Four feet must keep an orbital shaker in its place on a smooth laboratory bench, and level it. 8,000 feet a year.

- Each sits on an M8 steel screw with 25 mm of thread and a hexagon head, 13 mm across flats and 5.3 mm high. The screw turns in the base plate, whose underside is 16 mm above the bench.
- A 4 mm lock nut lies against that underside. A spanner must reach it.
- Weight on each foot: 22 N with the machine empty, 40 N when loaded.
- At 500 rpm the load's tilt, 20 N m on feet 306 and 314 mm apart, adds and takes away up to 46 N. Each foot also takes 18 N sideways.
- The foot is turned by hand to level the machine, with about 300 N mm.
- Water, detergent and 70% alcohol may stand round it.

In the worst moment the tilt takes 46 N off a foot that carries 40 N. Friction alone then holds nothing there, so the sole is a suction cup.

It is 48 mm across and dished by 1 mm. The machine's weight presses it flat and drives the air out. The missing 6 N over a dish of 43 mm diameter needs an underpressure of 6 / 1,450 = 0.004 MPa; a sideways hold needs more. How well it seals on real benches is to be tested; on a wet or rough one it may not.

I mould it in nitrile rubber round the screw's head. The hexagon lets the foot turn the screw in levelling, and 2.2 mm of rubber lies beneath it. Between hub and outer wall the rubber is cored out, down to a sole 2.5 mm thick that can follow the bench.

The foot is 10 mm high, which leaves 6 mm under the base plate for nut and spanner.

CAD program (OpenSCAD, mm):

```openscad
// Foot. A suction foot: the machine's weight presses its dished sole flat.

$fn = 180;

FOOT_D = 48;
FOOT_H = 10;
STEM_Z = 8.5;
FOOT_HUB = 20;
FOOT_WALL = 2.5;
FOOT_DISH = 1;

rim = FOOT_D / 2;
hub = FOOT_HUB / 2;
round_r = 0.6;
eps = 0.01;

// Arc of radius r that rounds corner p between its neighbours a and b
function fillet(a, p, b, r, steps = 12) =
    let (
        u = (a - p) / norm(a - p),
        v = (b - p) / norm(b - p),
        half = acos(u * v) / 2,
        c = p + (u + v) / norm(u + v) * r / sin(half),
        t = p + u * r / tan(half) - c,
        start = atan2(t[1], t[0]),
        sweep = sign(cross(v, u)) * (180 - 2 * half)
    )
    [for (i = [0 : steps]) c + r * [cos(start + sweep * i / steps), sin(start + sweep * i / steps)]];

module foot_stem() {
    linear_extrude(5.3)
        circle(r = 6.5 / cos(30), $fn = 6);
    translate([0, 0, -25])
        cylinder(r = 4, h = 25 + eps);
}

module section() {
    pts = [
        [0, FOOT_DISH], [hub, FOOT_DISH], [rim - FOOT_WALL, 0], [rim, 0],
        [rim - 1, FOOT_H], [rim - 3, FOOT_H], [rim - 3.5, FOOT_WALL],
        [hub + 1, FOOT_DISH + FOOT_WALL], [hub, FOOT_H], [0, FOOT_H]
    ];
    n = len(pts);
    polygon([
        for (i = [0 : n - 1])
            let (p = pts[i])
            each (p[0] > 1 && p[1] > FOOT_DISH + 1
                ? fillet(pts[(i + n - 1) % n], p, pts[(i + 1) % n], round_r)
                : [p])
    ]);
}

difference() {
    rotate_extrude()
        section();
    translate([0, 0, STEM_Z])
        rotate([180, 0, 0])
            foot_stem();
}
```
